- When a ball screw's nut overruns, it pushes a fixed seat upward. This piece takes that push from a thrust bearing and hands it to the end of the turning screw.
- Datum: shoulder of the screw, z 0, where the Ø25 thread ends and a Ø20 journal goes on upward.
- Fixed seat: bore Ø27 from z 0 to 7, Ø43 from z 7 to 12, Ø42 above that.
- Thrust ball bearing 25 x 42 x 11 from z 7 to 18, its turning washer on top. The standing washer below has a bore of Ø26.
- Ball bearing 20 x 42 x 12 starts at z 24; only its inner ring, about Ø27 outside, may be touched. A lock nut above it clamps the stack.
- Load: 11 kN, rare, as a shock. Turns up to 3,000 rpm.
- 800 a year.

The stack on the journal fixes the length at 24 mm, from the screw's shoulder to the upper bearing. Inside that length the piece has to centre one bearing, carry its washer and stay clear of everything that stands still.

It is turned from C45 in two chuckings. The lower part is 25 mm outside, a light press in the thrust washer, and leaves 1 mm all round in the fixed bore and 0.5 mm in the standing washer. Above the washer a flange of Ø38, 5 mm thick, takes the push. It has 2 mm of room to the Ø42 bore.

The last millimetre steps down to Ø26, so that it meets only the inner ring of the ball bearing. After chamfers that face has 152 mm², and 11 kN presses on it with 72 MPa, which plain C45 takes without hardening.

The part in CadQuery (millimetres):

```python
"""Stop sleeve. The screw's shoulder, z 0 in the brief, lies at z 586 here."""

import cadquery as cq

EDGE = 0.5

SCREW_END = 586
TOP_BEARING_Z = 610
JOURNAL_D = 20
STOP_BEARING_Z = SCREW_END + 7
STOP_BEARING_BORE = 25  # bore of the shaft washer
STOP_BEARING_H = 11  # height

sleeve = (
    cq.Workplane("XY", origin=(0, 0, SCREW_END))
    .circle(STOP_BEARING_BORE / 2 + 0.005)
    .extrude(STOP_BEARING_Z + STOP_BEARING_H - SCREW_END)
    .faces(">Z").workplane()
    .circle(19)
    .extrude(TOP_BEARING_Z - 1 - STOP_BEARING_Z - STOP_BEARING_H)
    .faces(">Z").workplane()
    .circle(13)
    .extrude(1)
    .faces(">Z").workplane()
    .hole(JOURNAL_D + 0.02)
)

sleeve = (
    sleeve
    .faces("<Z").edges().chamfer(EDGE)
    .edges(cq.selectors.RadiusNthSelector(-1)).chamfer(EDGE)
    .faces(">Z").edges(cq.selectors.RadiusNthSelector(0)).chamfer(EDGE)
    .faces(">Z").edges(cq.selectors.RadiusNthSelector(-1)).chamfer(0.4)
)

result = sleeve
```
